- Carries a bare E1.S drive in a PCIe x4 slot; x from the bracket edge, y from the finger edge, mm.
- Slot, to CEM: tab x 45 to 79.3, edge 1.57 ±0.13 thick; key 1.9 wide, 8.4 deep at x 57.15; guard tab x 33.35 to 41.35, down to y 4.5. Beyond x 15, keep above y 12.75 beside tabs, corners excepted.
- Bracket: M2.5 screws, 5 mm heads, at x 4.1, y 11.2 and 44.
- Socket: mouth x 35, middle y 42; 1.1 mm pegs at x 27.5, y 32.2 and 51.8.
- Drive: x 29.11 to 140.6, y 21.8 to 53.3, chips and airflow on both faces.
- Drive posts, 3 mm spigots under 4.4 mm flanges: (37.9, 24.25), (135, 24.25), (135.9, 50.85), (41.8, 50.85).
- Two-pin header, 2.54 pitch: x 6.7, top pin y 32.8.
- 40 N push along the top edge.
- Limit 167.65 x 68.9; 10,000 yearly.

Air has to reach the drive's underside, so the board is a frame: FR-4, 147.2 x 60.4 x 1.57 mm, round a window of 105.6 x 31.5 mm. Ears in the window's corners carry the four posts, with 2.9 mm from each hole's centre to the ear's straight edges.

The top rail is 7.1 mm high. With 40 N at mid-span it sees 40 x 105.6 / 4 / (1.44 x 7.1² / 6) = 87 MPa on the thinnest board, well below FR-4's roughly 340 MPa.

A foot 15 mm wide reaches down to y 4.5 at the bracket end, because the lower bracket screw at y 11.2 would otherwise miss the board.

The outline is routed, with 0.5 mm inside corners. Post holes are 3.2 mm, leaving 0.1 mm all round for solder; peg holes are 1.25 mm. The finger edge is bevelled at 20 degrees over 1.1 mm on both faces to lead into the slot's contacts.

CAD program (CadQuery, mm):

```python
"""Board."""

import math

import cadquery as cq

BOARD_L, BOARD_H, BOARD_T = 147.2, 60.4, 1.57
ROUTER_R = 0.5  # inside corners
KEY_X, KEY_W, KEY_DEPTH = 57.15, 1.9, 8.4
FINGERS_X0, FINGERS_X1 = KEY_X - 12.15, KEY_X + 22.15
FINGER_CHAMFER, BEVEL_DEPTH, BEVEL_ANGLE = 0.5, 1.1, 20
LOWER_EDGE, FOOT_Y, FOOT_W = 12.75, 4.5, 15
GUARD_W, GUARD_GAP = 8, 3.65
MOUNT_X, MOUNT_YS, MOUNT_D = 4.1, (11.2, 44), 2.7
HEADER_X, HEADER_Y, HEADER_PITCH, HEADER_D = 6.7, 32.8, 2.54, 1
DRIVE_W = 31.5
WINDOW_X0, WINDOW_X1, WINDOW_Y = 35, 140.6, 37.55
SEAT_ROWS, EAR, EAR_R = 26.6, 2.9, 2.5
SEAT_LOW, SEAT_HIGH = WINDOW_Y - SEAT_ROWS / 2, WINDOW_Y + SEAT_ROWS / 2
SEATS = [(37.9, SEAT_LOW), (135, SEAT_LOW), (135.9, SEAT_HIGH), (41.8, SEAT_HIGH)]
SEAT_HOLE_D = 3.2
SOCKET_Y = 42
PEG_X = -7.5
PEG_SPAN = 19.6
PEG_HOLE_D = 1.25


def rounded(corners):
    """A plate from its corners (x, y, radius), counter-clockwise."""
    plate = cq.Workplane("XY").polyline([(x, y) for x, y, _ in corners]).close().extrude(BOARD_T)
    for x, y, radius in corners:
        if radius:
            plate = plate.edges(cq.selectors.NearestToPointSelector((x, y, BOARD_T / 2))).fillet(radius)
    return plate


def board_blank():
    guard_x1 = FINGERS_X0 - GUARD_GAP
    guard_x0 = guard_x1 - GUARD_W
    low, high = WINDOW_Y - DRIVE_W / 2, WINDOW_Y + DRIVE_W / 2
    ear_low, ear_high = SEAT_LOW + EAR, SEAT_HIGH - EAR
    a, b, c, d = SEATS[0][0] + EAR, SEATS[1][0] - EAR, SEATS[2][0] - EAR, SEATS[3][0] + EAR
    blank = rounded([(0, FOOT_Y, 0), (FOOT_W, FOOT_Y, 0), (FOOT_W, LOWER_EDGE, ROUTER_R),
                     (guard_x0, LOWER_EDGE, ROUTER_R), (guard_x0, FOOT_Y, 0), (FINGERS_X0, FOOT_Y, 0),
                     (FINGERS_X0, 0, 0), (FINGERS_X1, 0, 0), (FINGERS_X1, LOWER_EDGE, ROUTER_R),
                     (BOARD_L, LOWER_EDGE, 0), (BOARD_L, BOARD_H, 0), (0, BOARD_H, 0)])
    gap = (  # gap beside the guard tab
        cq.Workplane("XY")
        .center(FINGERS_X0 - GUARD_GAP / 2, 0)
        .slot2D(2 * LOWER_EDGE, GUARD_GAP, 90)
        .extrude(BOARD_T)
    )
    key = (  # key notch
        cq.Workplane("XY")
        .center(KEY_X, 0)
        .slot2D(2 * KEY_DEPTH, KEY_W, 90)
        .extrude(BOARD_T)
    )
    blank = blank.cut(gap).cut(key).edges("|Z").edges("<Y").chamfer(FINGER_CHAMFER)
    window = rounded([(WINDOW_X0, ear_low, ROUTER_R), (a, ear_low, EAR_R), (a, low, ROUTER_R),  # window with four ears
                      (b, low, ROUTER_R), (b, ear_low, EAR_R), (WINDOW_X1, ear_low, ROUTER_R),
                      (WINDOW_X1, ear_high, ROUTER_R), (c, ear_high, EAR_R), (c, high, ROUTER_R),
                      (d, high, ROUTER_R), (d, ear_high, EAR_R), (WINDOW_X0, ear_high, ROUTER_R)])
    return blank.cut(window)


board = board_blank()

# bevel on both faces of the finger edge
bevel_rise = 2 * BEVEL_DEPTH * math.tan(math.radians(BEVEL_ANGLE))
for z, side in ((0, -1), (BOARD_T, 1)):
    bevel = (
        cq.Workplane("YZ")
        .polyline([(BEVEL_DEPTH, z), (-BEVEL_DEPTH, z), (-BEVEL_DEPTH, z - side * bevel_rise)])
        .close()
        .extrude(BOARD_L)
    )
    board = board.cut(bevel)

board = (
    board.copyWorkplane(cq.Workplane("XY", origin=(0, 0, BOARD_T)))
    .pushPoints([(MOUNT_X, y) for y in MOUNT_YS])
    .hole(MOUNT_D)
    .pushPoints(SEATS)
    .hole(SEAT_HOLE_D)
    .pushPoints([(WINDOW_X0 + PEG_X, SOCKET_Y + dy) for dy in (-PEG_SPAN / 2, PEG_SPAN / 2)])
    .hole(PEG_HOLE_D)
    .pushPoints([(HEADER_X, HEADER_Y), (HEADER_X, HEADER_Y - HEADER_PITCH)])  # empty header site
    .hole(HEADER_D)
)

result = board
```
